- Winds a probe's 1.6 mm sensor cable: 2.0 m of travel, two turns left on in normal use, at most 6.7 N of pull while line is left.
- Datum: the middle of the winding, on the axis; +z toward the motor.
- A sheave in line with the middle, 108 mm from the axis, guides the cable; it must spool without a guide.
- Motor end: a torque limiter 18 mm across and 14 mm long, its face at z 5.5. Two lugs, 3 x 4 mm and 3 high, stand 6 mm off-axis.
- Other end: a fixed 17.7 mm journal, with a flanged bush 18 x 20 x 6 mm, its flange outside z -18.5.
- A slip ring's tab, 2 mm thick, reaches 8 mm off-axis at z -10 to -7. It must turn with the drum but bear no load. The cable's inner end joins it on the axis.
- A fixed tube of 49.2 mm bore surrounds the winding.
- A switch at +z, 20 mm off-axis, counts quarter turns by 4 x 1.5 mm magnets.
- Rain gets in. Five a year.

To spool by itself the cable must lean little, so the winding is narrow: 7.2 mm, for four turns. The outermost turn lies 2.8 mm off-centre, a lean of 1.5 degrees over 108 mm. Five layers on a 28 mm core then give two spare turns and 18 working ones, 2.02 m.

The 48 mm flanges run 0.6 mm inside the tube. That is under half the cable's thickness, so no loose turn slips past.

Nylon powder printing makes the inner shapes in one piece. A curved 2 mm slot leads the cable into the hollow core, to be knotted and potted. A fork with a 4 mm gap takes the slip ring's tab round with 1 mm to spare on each side. A 2.5 mm cross hole drains the core.

A 4.5 mm web separates the core from the limiter's 18.3 mm bore, and its two pockets take the lugs. At 0.099 N m each lug presses with 8 N. Four magnet seats in the flange leave 1 mm behind them.

The model, in FreeCAD:

```python
"""Drum. It runs on the cover's journal at -z and on the torque limiter at +z, whose lugs drive it."""

import math
import FreeCAD as App
import Part
from FreeCAD import Vector

PRINT_PLAY, LEAD_IN = 0.4, 0.5  # of a printed seat, and the chamfer in a bore's mouth
LINE_D = 1.6
LAYERS = 5
LAYER_TURNS = 4
DRUM_D = 28
DRUM_W = (LAYER_TURNS + 0.5) * LINE_D
FLANGE_D = 48
FLANGE_T = 2.5
BARREL_D, BARREL_Y, DRUM_CORE_D, DRUM_WEB, DRUM_SLOT = 25, (-18.5, 18), 18.6, (1, 5.5), 2
CORE_DRAIN_Y = -9
CORE_DRAIN_D = 2.5
COUNT_MAGNETS = 4
COUNT_R = 20
BUSH_D = 20
BUSH_L = 6
BUSH_FLANGE = (26, 1)
JOURNAL_PLAY = 0.3
LIMITER_D = 18
LIMITER_LUG = (4, 3, 3)
RING_Y = -28
RING_L = 16
FORK_GAP, FORK_T, FORK_R = 4, 1.5, 5  # takes the rotor's tab round with 1 mm to spare, so that the slip ring carries no load
DISC_MAGNET = (4, 1.5)
MAGNET_SEAT_D = 4.3


def rod(d, z0, z1):
    """A cylinder from z0 to z1."""
    return Part.makeCylinder(d / 2, z1 - z0, Vector(0, 0, z0))


def block(x, y, z):
    """A box between two values along each axis."""
    return Part.makeBox(x[1] - x[0], y[1] - y[0], z[1] - z[0], Vector(x[0], y[0], z[0]))


def both(size):
    return (-size / 2, size / 2)


def lead_in(d, z, way):
    """A chamfer in the mouth of a bore that opens up (1) or down (-1) at z."""
    return Part.makeCone(d / 2 + LEAD_IN, d / 2 - LEAD_IN, 2 * LEAD_IN, Vector(0, 0, z), Vector(0, 0, -way))


LAYER_R = [(DRUM_D + LINE_D) / 2 + k * LINE_D * math.cos(math.radians(30)) for k in range(LAYERS)]
FLANGE_Y = DRUM_W / 2 + FLANGE_T  # its outer face
BUSH_Y = BARREL_Y[0] - BUSH_FLANGE[1]


def cable_slot():
    """The arc along which the cable curves from the drum's bed into its core, where its aramid is knotted."""
    x, z = -LAYER_R[0] / 2, -DRUM_W / 2
    r_out, r_in = (LAYER_R[0] + DRUM_SLOT) / 2, (LAYER_R[0] - DRUM_SLOT) / 2
    a, b = Vector(x + r_out, 0, z), Vector(x - r_out, 0, z)
    c, d = Vector(x - r_in, 0, z), Vector(x + r_in, 0, z)
    wire = Part.Wire([
        Part.Arc(a, Vector(x, -r_out, z), b).toShape(),
        Part.LineSegment(b, c).toShape(),
        Part.Arc(c, Vector(x, -r_in, z), d).toShape(),
        Part.LineSegment(d, a).toShape(),
    ])
    return Part.Face(wire).extrude(Vector(0, 0, DRUM_SLOT))


lug_l, lug_w, lug_h = LIMITER_LUG

part = rod(BARREL_D, *BARREL_Y).fuse(rod(DRUM_D, *both(DRUM_W)))
for z in both(DRUM_W + FLANGE_T):
    part = part.fuse(rod(FLANGE_D, z - FLANGE_T / 2, z + FLANGE_T / 2))
part = part.removeSplitter()
rims = [e for e in part.Edges if isinstance(e.Curve, Part.Circle) and abs(e.Curve.Radius - FLANGE_D / 2) < 1e-4]
part = part.makeChamfer(0.3, rims)

part = part.cut(rod(DRUM_CORE_D, BARREL_Y[0], DRUM_WEB[0]))
part = part.cut(rod(BUSH_D, BARREL_Y[0], BUSH_Y + BUSH_L))
part = part.cut(lead_in(BUSH_D, BARREL_Y[0], -1))
part = part.cut(rod(LIMITER_D + JOURNAL_PLAY, DRUM_WEB[1], BARREL_Y[1]))
part = part.cut(lead_in(LIMITER_D + JOURNAL_PLAY, BARREL_Y[1], 1))

lug_seat = block(both(lug_w + PRINT_PLAY), both(lug_l + 2 * PRINT_PLAY), (-lug_h - PRINT_PLAY, 0))
for y in both(LIMITER_D - lug_l - 2):
    part = part.cut(lug_seat.translated(Vector(0, y, DRUM_WEB[1])))

prong = block((FORK_R, DRUM_CORE_D / 2 + 1), both(FORK_T), (RING_Y + RING_L + 1, DRUM_WEB[0]))
for y in both(FORK_GAP + FORK_T):  # the fork for the slip ring's tab
    part = part.fuse(prong.translated(Vector(0, y, 0)))
part = part.removeSplitter()

part = part.cut(cable_slot())
part = part.cut(Part.makeCylinder(CORE_DRAIN_D / 2, DRUM_D, Vector(0, -DRUM_D / 2, CORE_DRAIN_Y), Vector(0, 1, 0)))

magnet_seat = rod(MAGNET_SEAT_D, FLANGE_Y - DISC_MAGNET[1], FLANGE_Y)
for k in range(COUNT_MAGNETS):
    angle = 2 * math.pi * k / COUNT_MAGNETS
    part = part.cut(magnet_seat.translated(Vector(COUNT_R * math.cos(angle), COUNT_R * math.sin(angle), 0)))

result = part.removeSplitter()
Part.show(result)
```
